A pool robot's only control must work by thumb yet not switch itself at 2 m depth, and must keep water out of the switch box. Measured from the inside face of the box's 2 mm roof: the roof has a 21.4 mm hole, the outer panel's surface is 4.4 mm above, the switch's tip is 2.5 mm below and needs 2.6 N, and a clamping face 2 mm below, open to 14 mm across in the middle, can press a seal within a 27 mm bore. Sun and chlorine act on it, and 50,000 are made a year.

Pressure is the hard part. If the whole 21 mm face could yield, 2 m of water would push with 346 mm² × 0.02 MPa = 6.9 N and hold the switch down. So the cap is thick-walled, and only an 11.6 mm disc in the middle, 1.5 mm thick, can dish. The water acts on about its mean width of 8.3 mm, which gives 54 mm² × 0.02 = 1 N.

A plunger under the disc ends 0.4 mm above the switch, so it does not rest on it. The cap stands 1 mm proud of the panel, where a thumb finds it.

Cap and seal are one piece. The flange is 25.6 mm across and 2.5 mm thick when free; the 2 mm gap squeezes it by a fifth, and the 27 mm bore leaves room for the rubber to spread. Silicone keeps its spring in sun and chlorine, and is pressed to shape from a weighed charge.

CAD program (build123d, mm):

```python
"""Button. A silicone cap, drawn free; the clamping face squeezes its flange by a fifth against the inside of the box's roof, which lies at z = 171.6.

Only its middle yields, so that 2 m of water put 1 N on a switch that needs 2.6 N."""

from build123d import *

TOP_Z = 176
BUTTON_D = 21
BOX_TOP_Z = 173.6
BOX_WALL = 2
BUTTON_BOARD_Z = 163.2
BOARD_T = 1.6
SWITCH_H = 4.3
SWITCH_GAP = 0.4
DIAPHRAGM_D, DIAPHRAGM_T, CAP_FLANGE_D, CAP_FLANGE_T, CAP_SQUEEZED = 12, 1.5, 25.6, 2.5, 2
BOX_ROOF_Z, BUTTON_BOARD_TOP_Z = BOX_TOP_Z - BOX_WALL, BUTTON_BOARD_Z + BOARD_T

r, hollow, rim, foot = BUTTON_D / 2, DIAPHRAGM_D / 2, CAP_FLANGE_D / 2, BOX_ROOF_Z - CAP_SQUEEZED
tip, flange, top = BUTTON_BOARD_TOP_Z + SWITCH_H + SWITCH_GAP, foot + CAP_FLANGE_T, TOP_Z + 1
with BuildPart() as button:
    with BuildSketch(Plane.XZ) as section:
        Polygon((0, tip), (2, tip), (2.5, top - DIAPHRAGM_T), (hollow - 0.2, top - DIAPHRAGM_T), (hollow, foot), (rim, foot), (rim, flange), (r, flange), (r, top), (0, top), align=None)
        fillet(section.vertices().group_by(Axis.Y)[-1].sort_by(Axis.X)[-1], 0.9)
    revolve(axis=Axis.Z)

result = button.part
```
